A clay thrower's frame rests at the front on a crossbar with a leg at each end. Please design the right one.

The crossbar is a 25 x 25 x 3 steel angle, and its end is cut at 45 degrees to meet the leg. Taking the bar's top corner as datum, the leg runs down square to the bar and must reach the ground 145 mm below. The frame slopes, so the leg stands 11 degrees off vertical.

It has to hold in turf without pegs. When the machine is fired empty, the frame is shaken sideways with about 320 N; assume that this leg takes all of it at its foot. Mud and wet grass are normal. Quantity: 3,000 a year.

Using the crossbar's own section lets both flanges meet at the corner, so the leg is 25 x 25 x 3 angle in S235. The top is mitred at 45 degrees and welded to the bar as a closed corner, then powder coated.

The foot is cut on a slant across both flanges, leaving a point at the heel of the angle. The point digs into turf, and the section widens to its full size within 28 mm above it.

With 320 N at the foot, the top bends with 320 x 145 = 46 N·m. An angle loaded this way also bends askew, which leaves a section modulus of about 355 mm³. The stress is then 130 MPa, a little over half the yield of S235. Only saw cuts are needed.

The model, in OpenSCAD:

```openscad
// Right leg. Origin at the top of its heel, which runs down to a point.

$fn = 96;

SLOPE = 11;
FRAME_T = 3;
RAIL_REAR = -550;
RAIL_H = 30;
BAR_W = 25;
BASE_Z = (FRAME_T - RAIL_REAR) * sin(SLOPE) + RAIL_H * cos(SLOPE);
LEG = (BASE_Z + BAR_W * sin(SLOPE)) / cos(SLOPE);
mitre = [1, 0];
eps = 0.1;

module above_mitre() {
    rotate([0, atan(norm(mitre)), atan2(mitre[1], mitre[0])])
        translate([0, 0, BAR_W])
            cube([4 * BAR_W, 4 * BAR_W, 2 * BAR_W], center = true);
}

module below_point() {
    translate([0, 0, -LEG - FRAME_T])
        rotate([0, atan(sqrt(2)), 225])
            translate([0, 0, -BAR_W])
                cube([4 * BAR_W, 4 * BAR_W, 2 * BAR_W], center = true);
}

module leg() {
    difference() {
        // overlong at both ends, which the cuts trim
        translate([0, 0, -LEG - FRAME_T - eps])
            linear_extrude(height = LEG + FRAME_T + 2 * eps)
                polygon([
                    [0, 0],
                    [BAR_W, 0],
                    [BAR_W, FRAME_T],
                    [FRAME_T, FRAME_T],
                    [FRAME_T, BAR_W],
                    [0, BAR_W],
                ]);
        above_mitre();
        below_point();  // the point
    }
}

leg();
```
